Twenty-eight magnets with flat backs, each 4.6 mm wide, 18 mm long and 2.7 mm thick, have to be carried on a 52 mm hollow shaft so that their crowns run on a 61 mm circle. The ring between them is glued to the shaft and also closes the magnetic path from pole to pole, about 32.5 µWb each way. It passes on 5 N m at peak and may run away to 4,360 rpm. The magnets are glued on by hand, in a comb that centres each on its seat while the glue cures, and need a stop at one end, where 2 mm of length is free. The joint is damp; plan for 5,000 rings a year.

The ring has to be magnetic, so it is steel; C45 is cheap and turns well, and blackening slows rust. It is turned from tube, and the 28 seats are then milled.

The magnets fix the flats at 61 − 2 × 2.7 = 55.6 mm across. That leaves 1.8 mm of steel over the shaft, and 32.5 µWb through 1.8 × 18 mm², less 2 mm² for the relief in the bore, is 1.1 T, well below saturation. Each flat is about 6.3 mm wide, so neighbouring magnets stand about 1.7 mm apart when centred. The flats don't centre them: a magnet can slide 0.8 mm to either side, and neighbours attract each other, so the comb has to stay on until the glue has cured.

A shoulder 57.4 mm in diameter and 0.8 mm thick stops the magnets at one end, with 0.9 mm behind each.

The bore has a relief 0.25 mm deep and 9 mm long for adhesive. A land of 4.4 mm at each end centres the ring on the shaft. Even on the lands alone, 5 N m is only 0.13 MPa in the glue. Chamfers of 0.5 mm lead the shaft in.

CAD program (OpenSCAD, mm):

```openscad
// Rotor ring. Back iron with a flat seat for each magnet; bonded on the host's shaft

$fn = 360;

SHAFT_D = 52;  // shaft seat, ISO 286 H7
POLES = 28;
RING_FLATS = 55.6;  // across the magnets' seats
MAGNET_L = 18;
SHOULDER_D = 57.4;  // the magnets stop on it
SHOULDER_T = 0.8;
RING_CHAMFER = 0.5;
RELIEF_D = 52.5;  // holds the shaft's adhesive
RELIEF_L = 9;
RELIEF_RAMP = 20;

eps = 0.01;

module back_iron() {
    translate([0, 0, -SHOULDER_T])
        rotate(180 / POLES)
            cylinder(r = RING_FLATS / 2 / cos(180 / POLES), h = MAGNET_L + SHOULDER_T, $fn = POLES);
    translate([0, 0, -SHOULDER_T])
        cylinder(d = SHOULDER_D, h = SHOULDER_T);
}

// Shaft seat with its chamfers and the adhesive relief
module bore() {
    r = SHAFT_D / 2;
    mouth = r + RING_CHAMFER + eps;
    relief_z = (MAGNET_L - SHOULDER_T) / 2;
    ramp = (RELIEF_D - SHAFT_D) / 2 / tan(RELIEF_RAMP);

    rotate_extrude()
        polygon([
            [0, -SHOULDER_T - eps],
            [mouth, -SHOULDER_T - eps],
            [r, -SHOULDER_T + RING_CHAMFER],
            [r, relief_z - RELIEF_L / 2],
            [RELIEF_D / 2, relief_z - RELIEF_L / 2 + ramp],
            [RELIEF_D / 2, relief_z + RELIEF_L / 2 - ramp],
            [r, relief_z + RELIEF_L / 2],
            [r, MAGNET_L - RING_CHAMFER],
            [mouth, MAGNET_L + eps],
            [0, MAGNET_L + eps]
        ]);
}

difference() {
    back_iron();
    bore();
}
```
